Please design the left side beam of a gantry's upper frame. It fits between two end beams, 120 mm deep, whose inner faces are 3080 mm apart. Take the middle of the beam's length and section as datum.

- Two cross beams, also 120 mm deep and flush with it, meet its inner face at -680 and +500 mm. Each brings down 1.4 kN.
- Underneath, centred across the beam, are two stop buffers at -1050 and +870 mm, each on two M6 screws 58 mm apart lengthwise.
- On top, 18 mm outward of centre, are conduit clips with M5 studs at -1347, -540, 276, 639 and 1347 mm.
- On the outer face are battery sockets at ±1485 mm, 12 mm above centre, each on two M3 screws 19 mm apart, one above the other.

Nobody can reach inside once the frame is built. It works in a damp greenhouse. We need 20 a year.

The neighbours are 120 mm deep and flush, so a 120 x 60 x 2.5 mm box tube in S235 suits, sawn square to 3080 mm and welded in.

Strength is easy. The two 1.4 kN loads bend it with 1.37 kN m near the +500 mm joint, and the section modulus is 26.9 cm³, so the stress is 51 MPa. It sags about 4 mm.

The wall is too thin to tap and the inside is closed, so every screw gets a rivet nut set from outside. The holes are 9 mm for M6, 7 mm for M5 and 5 mm for M3, each lightly countersunk so that the nut's head lies flush and the buffers, clips and sockets sit flat. They are drilled in a jig before welding, and powder coating follows for the damp.

CAD program (build123d, mm):

```python
"""Left side beam."""

from build123d import *

PX = (1, 0, 0)
PY = (0, 1, 0)
PZ = (0, 0, 1)
NZ = (0, 0, -1)
BEAM = (120, 60, 2.5)
RIVET_NUT, RIVET_HEAD = {3: (5, 9), 4: (6, 10), 5: (7, 12), 6: (9, 14)}, 0.6  # for screws in a tube's wall: hole, length
FRAME_W, FRAME_L, FRAME_Z = 1550, 3200, 1900
BEAM_Z = FRAME_Z + BEAM[0] / 2
SIDE_X = (FRAME_W - BEAM[1]) / 2
INNER_Y = FRAME_L / 2 - BEAM[1]
MID_Y = -90  # the wheels all overhang one way, so the load hangs this far off the frame's middle
BUFFER_SCREWS = 58
LEG_Y = 960
PLUG_Y, PLUG_Z, PLUG_SCREWS = 1485, 1972, 19
CLIP_STUD = 5
SIDE_CONDUIT_X = -763
SIDE_CLIP_Y = (-1347, -540, 276, 639, 1347)
CUT = Mode.SUBTRACT
BOTH = (-1, 1)  # left and right, or near and far
CORNERS = [(sx, sy) for sy in BOTH for sx in BOTH]


def at(x, y, z, up=PZ, right=None):
    """A place, with the piece's z along up and its x along right."""
    return Location(Plane((x, y, z), x_dir=right or (PY if up[0] else PX), z_dir=up))


def rivet_holes(d, wall, along, *spots):
    """Countersunk holes for flush rivet nuts."""
    with Locations(*[at(*spot, tuple(-v for v in along)) for spot in spots]):
        CounterSinkHole(RIVET_NUT[d][0] / 2, RIVET_NUT[d][0] / 2 + RIVET_HEAD, wall, 90)


def tube(stock, axis, start, end):
    """A length of box tube. Its depth stands upright, or along x in an upright tube."""
    depth, width, wall = stock
    w, h = (width, depth) if axis == "X" else (depth, width)
    with BuildSketch({"X": Plane.YZ, "Y": Plane.ZX, "Z": Plane.XY}[axis].offset(start)) as section:
        RectangleRounded(w, h, 2 * wall)
        RectangleRounded(w - 2 * wall, h - 2 * wall, wall, mode=CUT)
    extrude(section.sketch, amount=end - start)


def side_beam():
    with BuildPart() as p:
        tube(BEAM, "Y", -INNER_Y, INNER_Y)
        rivet_holes(6, BEAM[2], PZ, *[(0, MID_Y + sy * LEG_Y + s * BUFFER_SCREWS / 2, -BEAM[0] / 2) for s, sy in CORNERS])
    return p.part


with BuildPart() as p:
    add(side_beam())
    rivet_holes(CLIP_STUD, BEAM[2], NZ, *[(SIDE_CONDUIT_X + SIDE_X, y, BEAM[0] / 2) for y in SIDE_CLIP_Y])
    rivet_holes(3, BEAM[2], PX, *[(-BEAM[1] / 2, sy * PLUG_Y, PLUG_Z - BEAM_Z + s * PLUG_SCREWS / 2) for s, sy in CORNERS])

result = p.part
```
